One phase of a 1600 kVA transformer's delta side needs a coil for 15 kV and 533 kVA, around a low-voltage winding of 15 turns at 242.5 V, with a break in the middle and six tap leads from which a switch joins neighbouring pairs to give five settings in 2.5% steps. From the limb's axis, its bore is an oval of radius 150.2 mm about centres 40 mm in front and 60 mm behind, and its end rings stand 520 mm apart; the limbs are 400 mm apart and the tank walls 250 mm in front and 270 mm behind, with at least 20 mm of oil to be kept to the walls and between phases. It must withstand 38 kV AC, a 95 kV impulse and clamping with up to 32 kN, rise at most 65 K above air of 40 °C without pumps, and be made 600 times a year. Any oil duct within it is held open by a mat 514 mm high and 5 mm thick in all, of sticks on a 0.25 mm paper backing that goes once round the coil.

The low-voltage side gives 242.5 / 15 = 16.17 V a turn, so 15 kV takes 928 turns. Steps of 23 turns are 2.5%, and the range is 882 to 974.

The current is 1,600,000 / (3 x 15,000) = 35.6 A. Enamelled copper strip, 6 x 2.24, carries it at 2.65 A/mm². I wind it in layers with paper between them.

The coil builds out from radius 150.2 to 188, which leaves 24 between phases and 22 to the walls. At full turns the copper fills 974 x 13.4 = 13,100 mm² of the 17,000 beside the duct; the rest is for enamel and paper.

A body 37.8 thick would hold heat in its middle. A duct 5.1 wide therefore splits its front and rear ends into 13.8 and 18.9, each with oil on both faces.

The part in OpenSCAD (millimetres):

```openscad
// HV winding.

$fn = 360;

COIL_STRAIGHT = 40;  // oval coils, longer at the rear, where the low-voltage winding's copper lead bars lie
LEAD_BULGE = 20;
HV_R = [150.2, 188];
MAT_PAPER = 0.25;
DUCT = 5.1;
HV_DUCT_R = 164;
DUCT_START = 20;
COIL_H = 540;
END_RING_T = 10;
WINDING_H = COIL_H - 2 * END_RING_T;
MAT_H = WINDING_H - 6;
eps = 0.01;

module oval(radius, bulge) {
    hull()
        for (y = [-COIL_STRAIGHT, COIL_STRAIGHT + bulge])
            translate([0, y]) circle(radius);
}

module oval_band(inside, outside, bulge = LEAD_BULGE) {
    difference() {
        oval(outside, bulge);
        oval(inside, bulge);
    }
}

module mat_backing(radius) {
    oval_band(radius, radius + MAT_PAPER);
}

// Round the winding's front and rear ends.
module hv_ducts() {
    difference() {
        oval_band(HV_DUCT_R, HV_DUCT_R + DUCT);
        translate([0, LEAD_BULGE / 2])
            square([2 * HV_R[1], 2 * (COIL_STRAIGHT + DUCT_START) + LEAD_BULGE], center = true);
    }
}

module section() {
    difference() {
        oval_band(HV_R[0], HV_R[1]);
        hv_ducts();
    }
}

module winding() {
    difference() {
        linear_extrude(WINDING_H) section();
        translate([0, 0, -eps])
            linear_extrude(MAT_H + eps) mat_backing(HV_DUCT_R);
    }
}

winding();
```
